A rubber gasket seals the bolted cover of an outdoor transformer tank. It is 8 mm thick and must end up 6 mm thick, however hard the bolts are pulled. Design the stop that sets this along each long side, 80 a year.

Measured outward from the tank wall, the flat steel rim is 80 mm wide. The gasket covers the first 30 mm. M12 bolts stand at 45 mm in 14 mm holes, 140 mm apart, which leaves a strip from 52 to 80 mm for your part. The cover, a 16 mm plate, comes down on it.

Along the tank, measured from its middle, the stops of the short sides stand at 1,207 mm. Yours need not meet them. Neither rim nor cover is machined, and the rim is welded up before the stop goes on.

The stop's height is the squeezed height of the gasket, so it is a 6 mm flat bar. The rubber is then compressed by 2 / 8 = 25 %.

The bar alone doesn't hold 6 mm however hard the bolts are pulled. Its middle lies 25 mm outside the bolts and the rubber's 30 mm inside them, so cover and rim tip about the bar, and up to 25 / 55 = 45 % of any further pull still reaches the rubber. That pull has to be taken in line with the bolts, outside this part's strip. The designer of the cover's bolting is therefore asked for a loose steel ring round each bolt between rim and cover, 6 mm thick, 20 mm outside and 13 mm inside. With bar and rings equally high, cover and rim can't tip any further once they touch both. The model below has only the bar, and until the rings are fitted the 6 mm isn't safe against hard tightening.

The squeezed rubber spreads to 30 × 8 / 6 = 40 mm, 5 mm to each side, and so just reaches the rings, which begin 35 mm from the wall. Outside the 14 mm holes each ring bears on 160 mm². A pull of 40 kN presses it with 250 MPa, so the rings are asked for in S355.

At 16 mm wide the bar stays 10 mm clear of the bolt holes, 7 mm clear of the rings and 2 mm inside the rim's edge. Each bolt has 16 × 140 = 2,240 mm² of stop to press on, so every kilonewton adds less than 0.5 MPa. S235 is ample.

The bar is 2,370 mm long and ends 1,185 mm from the tank's middle, 22 mm before the line of the short side's stop. Neither needs a mitre.

Stock flat bar already has the right thickness, so it is only sawn to length. It is stitch welded to the rim, because the gasket does the sealing, and painted afterwards.

CAD program (OpenSCAD, mm):

```openscad
// Long gasket stop. The origin is the middle of its underside, which lies on the rim
// 70 mm out from the tank wall; x runs along the tank from its middle.

$fn = 96;

TANK_L = 2290;
RIM_W = 80;
STOP_W = 16;
STOP_T = 6;  // the rings asked for round the cover bolts must be equally thick

length = TANK_L + RIM_W;
width = STOP_W;
thickness = STOP_T;

translate([-length / 2, -width / 2, 0])
    cube([length, width, thickness]);
```
